This flange closes a DN40CF chamber port, carries a hand-worked transfer rod and houses the rod's front guide. Positions are measured back from the sealing face.

- Port: six M6 screws on Ø58.7, with nuts behind that need the room outside Ø47. Helium must reach the copper gasket for leak testing.
- Guide: a 25 × 37 × 7 ball bearing lies from 18 to 25 mm, between two 1.5 mm snap rings for a 37 bore. Three wheels run on Ø40 from 5 to 8 mm, with 0.02 mm of play, so both tracks must be true to each other.
- Tube: Ø40 outside, Ø37.6 inside at its end, which lies at 40 mm.

Moving parts up to Ø37, then the guide, go in from the chamber side. A stop blow of 465 N pushes the bearing toward the chamber. The rod weighs 3.8 kg and ends at 556 mm. Leakage stays below 10⁻⁹ mbar l/s after bakes at 230 °C. We need 60 a year.

The seal, the wheel race and the bearing seat must agree, so all three open toward the chamber and are turned in one chucking. I use 316LN because its nitrogen keeps the knife edge strong enough to bite copper after repeated bakes.

The Ø40 race narrows to the Ø37.01 seat through a cone of about 20°, which squeezes the snap rings as they are pushed in. Their Ø38.2 grooves offer about 70 mm², so the stop blow presses with 465 / 70 = 7 MPa.

Behind the Ø43 collar a Ø40 neck runs back to the weld. It ends in a 1.2 mm wall, equal to the tube's, and keeps the seam 15 mm from the bearing, away from its shrinkage. Even with the whole weight at the tube's far end, the neck sees 37 N × 516 mm / 1,378 mm³ = 14 MPa.

Two grooves, 1 mm deep, lead helium from the rim to the gasket.

The part in OpenSCAD (millimetres):

```openscad
// Flange. Its sealing face lies at z = 0 and z points into the chamber, so places behind the face are negative.

$fn = 192;
eps = 0.01;

EDGE = 0.3;
LEAD_IN = 0.5;
LOOSE_PLAY = 0.1;
SLIDE_FIT = 0.01;  // dry bearings go on by hand: journals lie so much under their size (g5), and seats over it (G6)
GUIDE_D = 37;  // 6805, open
GUIDE_W = 7;
GUIDE_SEAT_D = GUIDE_D + SLIDE_FIT;
RING_EDGE = 0.15;
SNAP_GROOVE_D = 38.2;
SNAP_T = 1.5;
SNAP_GROOVE_W = SNAP_T + LOOSE_PLAY;
FLANGE_D = 70;
FLANGE_T = 12.7;
FLANGE_CHAMFER = 0.6;
BOLT_COUNT = 6;
BOLT_CIRCLE = 58.7;
BOLT_HOLE_D = 6.7;
BOLT_ANGLE = 90;
RECESS_D = 48.3;
RECESS_FLOOR = 1.2;
KNIFE_D = 41.9;
KNIFE_DEPTH = 0.65;
KNIFE_OUTER_ANGLE = 20;
KNIFE_INNER_ANGLE = 70;
KNIFE_ROOT_D = 47.2;  // the grooving tip leaves a flat at the wall, 0.6 below the crushed gasket
RECESS_WALL = KNIFE_DEPTH + (KNIFE_ROOT_D - KNIFE_D) / 2 * tan(KNIFE_OUTER_ANGLE);
KNIFE_FOOT_D = KNIFE_D - 2 * (RECESS_FLOOR - KNIFE_DEPTH) / tan(KNIFE_INNER_ANGLE);
LEAK_GROOVE_R = 2;
LEAK_GROOVE_DEPTH = 1;
LEAK_GROOVE_ANGLES = [0, 180];
COLLAR_D = 43;
COLLAR_X = -29;
RACE_D = 40;
RACE_X = -10.5;  // a 20 degree cone between race and bearing seat leads in the moving parts and the snap rings
GUIDE_SEAT_X = -14.5;
TUBE_D = 40;
SEAM_X = -40;  // the flange ends in a weld neck of the tube's section, which keeps the seam 15 from the bearing seat; dressed flush
THROAT_D = 37.6;  // neck and tube are coned, so that the seam and its shrinkage stay clear of the moving parts
MOUTH_L = 10;
CAGE_FRONT_X = -2;
CAGE_L = 28;
CAGE_SHOULDER_Z = 12;
CAGE_X = CAGE_FRONT_X - CAGE_L;
CAGE_CLIP_Z = CAGE_SHOULDER_Z - GUIDE_W;
GUIDE_BEARING_X = CAGE_X + CAGE_CLIP_Z;
SNAP_GROOVE_XS = [GUIDE_BEARING_X - SNAP_GROOVE_W, GUIDE_BEARING_X + GUIDE_W];

// Fillet below a shoulder, from its face down to the diameter d.
function shoulder_fillet(d, z, r) =
    [for (a = [90 : 7.5 : 180]) [d / 2 + r + r * cos(a), z - r + r * sin(a)]];

// Half the section of the turned piece.
module half_section() {
    polygon(concat(
        [
            [RECESS_D / 2, 0],
            [FLANGE_D / 2 - FLANGE_CHAMFER, 0],
            [FLANGE_D / 2, -FLANGE_CHAMFER],
            [FLANGE_D / 2, -FLANGE_T + FLANGE_CHAMFER],
            [FLANGE_D / 2 - FLANGE_CHAMFER, -FLANGE_T]
        ],
        shoulder_fillet(COLLAR_D, -FLANGE_T, LEAD_IN),
        [
            [COLLAR_D / 2, COLLAR_X + EDGE],
            [COLLAR_D / 2 - EDGE, COLLAR_X]
        ],
        shoulder_fillet(TUBE_D, COLLAR_X, LEAD_IN),
        [
            [TUBE_D / 2, SEAM_X],
            [THROAT_D / 2, SEAM_X],
            [GUIDE_SEAT_D / 2, SEAM_X + MOUTH_L],
            [GUIDE_SEAT_D / 2, GUIDE_SEAT_X],
            [RACE_D / 2, RACE_X],
            [RACE_D / 2, -RECESS_FLOOR - RING_EDGE],
            [RACE_D / 2 + RING_EDGE, -RECESS_FLOOR],
            [KNIFE_FOOT_D / 2, -RECESS_FLOOR],
            [KNIFE_D / 2, -KNIFE_DEPTH],
            [KNIFE_ROOT_D / 2, -RECESS_WALL],
            [RECESS_D / 2, -RECESS_WALL]
        ]
    ));
}

module flange() {
    difference() {
        rotate_extrude() half_section();

        for (x = SNAP_GROOVE_XS)
            translate([0, 0, x])
                cylinder(d = SNAP_GROOVE_D, h = SNAP_GROOVE_W);

        for (i = [0 : BOLT_COUNT - 1])
            rotate([0, 0, BOLT_ANGLE + i * 360 / BOLT_COUNT])
                translate([BOLT_CIRCLE / 2, 0, -FLANGE_T - eps])
                    cylinder(d = BOLT_HOLE_D, h = FLANGE_T + 2 * eps);

        // lead test gas to the gasket
        for (a = LEAK_GROOVE_ANGLES)
            rotate([0, 0, a])
                translate([RECESS_D / 2 - LEAD_IN, 0, LEAK_GROOVE_R - LEAK_GROOVE_DEPTH])
                    rotate([0, 90, 0])
                        cylinder(r = LEAK_GROOVE_R, h = FLANGE_D / 2);
    }
}

flange();
```
